A drone's spray pump hangs on a plate below a level cross tube of 16 mm diameter, and two of these hold the plate; so 400 a year. Heights are from the tube's axis.

The tank's tray is 17 mm above it. The plate's top lies 11 mm below. The pump hangs under the plate and covers it from 29 mm behind the axis to 23 mm in front. The plate and pump should come off together from below, with a driver passing beside the pump, while your part stays on the tube.

Pump, plate and fittings weigh 0.7 kg, 21 N in a hard landing, and the pump shakes. The two parts are slid onto the tube before its ends are closed, then fixed at the right place; the fixing is reached from the rear. Spray drips on them.

A load of 21 N over two clamps is small, so access and grip shape this part. Since it slides on from the tube's end, it can be one piece with a slit instead of two halves. I mill it from 6061-T6 plate, 10 mm thick, and anodise it.

The bore is 16.1 mm, with a lead-in on one face. A 2 mm slit opens upward, and one M3 screw crosses it 12 mm above the axis. It enters from the rear and threads into the front half. The body ends at 16 mm, 1 mm under the tray.

At the bottom, wings 4 mm thick reach 37 mm to each side. Their M3 threads lie at ±33 mm, so even at the rear, where the pump comes to 29 mm, the screw head stays just clear of it. A 5.2 mm fillet joins each wing to the body, where the pump's shaking bends it. The underside is flat at 11 mm for the plate.

The model, in CadQuery:

```python
"""Pump clamp. Origin on the cross tube's axis (x). Its screw comes from the rear, and the pump plate hangs on its wings."""

import cadquery as cq

CLEAR = {3: 3.4, 4: 4.5}  # clearance holes by thread
WIDE_LEAD_IN = 0.8
SLIT = 2
BAR_D = 16
BAR_DROP = 17
CRADLE_H = 28
CLAMP_PLAY = 0.1
PUMP_CLAMP_T = 10
PUMP_CLAMP_W = 24
PUMP_CLAMP_TOP = 16
PUMP_PINCH_Z = 12
PUMP_WING, PUMP_CLAMP_SCREW_Y = (37, 4), 33  # the plate's screws lie beside the pump, so that both come off together

below, side, (reach, wing) = CRADLE_H - BAR_DROP, PUMP_CLAMP_W / 2, PUMP_WING
half = [(reach, -below), (reach, wing - below), (side, wing - below), (side, PUMP_CLAMP_TOP)]
bore = BAR_D + CLAMP_PLAY

body = (
    cq.Workplane("YZ")
    .polyline([*half, *[(-y, z) for y, z in reversed(half)]])
    .close()
    .extrude(PUMP_CLAMP_T / 2, both=True)
)
body = body.edges("|X").edges(">Y or <Y or >Z").fillet(1)
inner_corners = cq.selectors.BoxSelector(
    (-1, -side - 0.5, wing - below - 0.5), (1, side + 0.5, wing - below + 0.5)
)
body = body.edges("|X").edges(inner_corners).fillet(5.2)

# The 45 degree lead-in of holes.
body = body.faces(">X").workplane(origin=(0, 0, 0)).cskHole(bore, bore + 2 * WIDE_LEAD_IN, 90)

slit = cq.Workplane("XY").box(PUMP_CLAMP_T, SLIT, PUMP_CLAMP_W, centered=(True, True, False))
pinch = cq.Workplane("XZ", origin=(0, 0, PUMP_PINCH_Z))
clearance = pinch.circle(CLEAR[3] / 2).extrude(side)
thread = pinch.circle(3 / 2).extrude(-side)  # tapped M3
plate_threads = (
    cq.Workplane("XY", origin=(0, 0, -below))
    .pushPoints([(0, -PUMP_CLAMP_SCREW_Y), (0, PUMP_CLAMP_SCREW_Y)])
    .circle(3 / 2)
    .extrude(wing)
)  # tapped M3

result = body.cut(slit).cut(clearance).cut(thread).cut(plate_threads)
```
